- Holds three upright copper bars off an earthed steel wall in a battery cabinet. Four supports carry the bars, 355.6 mm apart in height.
- Datum: middle of the face on the wall; x across, z away from the wall.
- Wall: M6 bolts at x ±63, which enter by 14.
- Bars: 25 × 5, at x −35, 0 and 35, with their near faces at z 65. Socket tails reach z 43.5 between the supports. Each bar has an M6 bolt that enters by 15 and is live.
- A clear guard stands on M6 spacers at x ±63, also from z 65; their studs enter by 10.
- 384 V nominal between the outer bars: at least 5.5 clearance and 6.3 creepage.
- A 5 kA fault drives neighbouring bars apart with 2×10⁻⁷ × 5000² / 0.035 × 0.356 = 51 N at each support.
- Indoors, 0 to 40 °C, 95% humidity.
- 4,000 a year.

This is an insulator that must also hold threads, so I make it from GPO-3, a glass-polyester laminate: flame retardant, resistant to tracking and strong enough to tap. A plain block sawn from strip needs no mould at 4,000 a year.

The block is 150 × 20 and 65 high. The height is the distance asked for between wall and bars, and gives 65 mm of creepage where 6.3 is needed. In length, 150 leaves 9 beyond the outer holes; in thickness, 20 leaves 7 of laminate on each side of an M6 thread.

Two tapped holes face the wall and five face the bars and guard. All are blind, with 17 mm of thread, so no bolt bottoms. That matters most at x ±63, where holes from both faces lie in line: each ends 22.5 deep, and 65 − 45 = 20 mm of solid laminate stays between them. A live bar bolt is 28 mm to the side of the nearest earthed one.

CAD program (FreeCAD, mm):

```python
"""Riser support."""

import math

import FreeCAD as App
import Part
from FreeCAD import Vector

M6 = 6
PITCH = {M6: 1}  # ISO 261 coarse
BAR_PITCH = 35
SUPPORT_L, SUPPORT_W, SUPPORT_H, SUPPORT_FIX = 150, 20, 65, 63
SUPPORT_THREAD, SUPPORT_DRILL, DRILL_POINT = 17, 21, 118  # blind M6 holes
RISER_GUARD_FIX = (-SUPPORT_FIX, SUPPORT_FIX)
SIGNS = (-1, 1)


def spaced(pitch, count):
    return [(k - (count - 1) / 2) * pitch for k in range(count)]


def support_holes(high, fix, guard):
    """Mouths of the tapped holes, each looking out: two at z 0 for the wall's bolts, and on the opposite face three for the bars and those of the guard."""
    down = App.Rotation(Vector(1, 0, 0), 180)
    below = [App.Placement(Vector(s * fix, 0, 0), down) for s in SIGNS]
    above = [App.Placement(Vector(x, 0, high), App.Rotation()) for x in (*spaced(BAR_PITCH, 3), *guard)]
    return below + above


length = SUPPORT_L
high = SUPPORT_H
fix = SUPPORT_FIX
guard = RISER_GUARD_FIX

major, core = M6 / 2, (M6 - PITCH[M6]) / 2
tip = SUPPORT_DRILL + core / math.tan(math.radians(DRILL_POINT / 2))
thread = Part.makeCylinder(major, SUPPORT_THREAD, Vector(0, 0, -SUPPORT_THREAD))
drill = Part.makeCylinder(core, SUPPORT_DRILL - SUPPORT_THREAD, Vector(0, 0, -SUPPORT_DRILL))
point = Part.makeCone(0, core, tip - SUPPORT_DRILL, Vector(0, 0, -tip))
hole = thread.multiFuse([drill, point])

part = Part.makeBox(length, SUPPORT_W, high, Vector(-length / 2, -SUPPORT_W / 2, 0))
part = part.cut([hole.transformed(mouth.toMatrix()) for mouth in support_holes(high, fix, guard)])

result = part
Part.show(result)
```
